Six outlets in the floor of a refrigerated food box must stay shut, except while food drops through. One sliding plate closes them all. Sizes in mm, from the middle of its seat; x to the right, y to the rear.

- The seat is a flat steel channel, flat between y = ±25, 740 long. Its windows are 42 × 40, at x = ±59, ±161 and ±280.
- An actuator moves the plate 50 to the left to open it, with 12 N. Its upright pin, 4 across, stands at x = -5, y = 50 when shut. The plate drops onto it.
- The channel's rear edge has a gap from x = -63 to 3, whose ends limit the travel.
- A shelf lip hangs 3.5 above the seat, between seat and pin. The shelf comes out before the plate is lifted off its pin.
- 5 °C, wet crumbs; the plate lifts out for washing.
- 50 a year.

The plate slides on steel in the cold and wet, without grease, so it is acetal. It is cut by laser from 3 mm sheet, which needs no mould and passes under the shelf lip with 0.5 mm to spare.

Its six windows repeat the seat's pattern, shifted 50 mm to the right. Shut, solid plate covers every outlet with at least 7.5 mm of overlap along the slide. Open, each window is 43 × 41 mm over 42 × 40 mm, so the plate itself never narrows an outlet. The seat's edge stands out 0.5 mm below it all round, a small ledge that can hold crumbs until the seat is washed.

The plate is 49.6 mm wide, just inside the channel's flat. It runs from -310 to 360 mm, and from -360 to 310 mm when open, so it stays 10 mm inside the channel's ends.

A 16 mm wide tail reaches back to the pin through a 4.4 mm hole. In the 66 mm gap it has exactly 50 mm of travel. The plate weighs about 0.1 kg, so sliding takes well under 1 N of the 12 N.

CAD program (OpenSCAD, mm):

```openscad
// Chute valve. A slide gate, drawn shut: it keeps the cold in, and is driven open while a drawer doses.

$fn = 96;

DROP_Y = -265;
DRAWER_X = [-280, -161, -59, 59, 161, 280];
GATE_WINDOW = [42, 40];
GATE_T = 3;
GATE_STROKE = 50;
GATE_HALF = 27;
GATE_PIN = [-5, -215];

half = GATE_HALF - 2.2;
tail = GATE_PIN[1] - DROP_Y;
reach = DRAWER_X[5] + GATE_WINDOW[0] / 2 + 9;
tail_width = 16;
eps = 0.01;

// A rectangle from its low corner, with rounded corners
module rounded(size, radius) {
    offset(r = radius) offset(delta = -radius) square(size);
}

module gate_windows(shift, more) {
    size = [GATE_WINDOW[0] + more, GATE_WINDOW[1] + more];
    for (x = DRAWER_X)
        translate([x + shift - size[0] / 2, -size[1] / 2])
            rounded(size, 3);
}

module valve() {
    difference() {
        linear_extrude(GATE_T)
            union() {
                translate([-reach, -half])
                    rounded([2 * reach + GATE_STROKE, 2 * half], 3);
                translate([GATE_PIN[0] - tail_width / 2, 0])
                    rounded([tail_width, tail + 7], 4);
            }
        translate([0, 0, -eps])
            linear_extrude(GATE_T + 2 * eps)
                gate_windows(GATE_STROKE, 1);
        translate([GATE_PIN[0], tail, -eps])
            cylinder(d = 4.4, h = GATE_T + 2 * eps);
    }
}

valve();
```
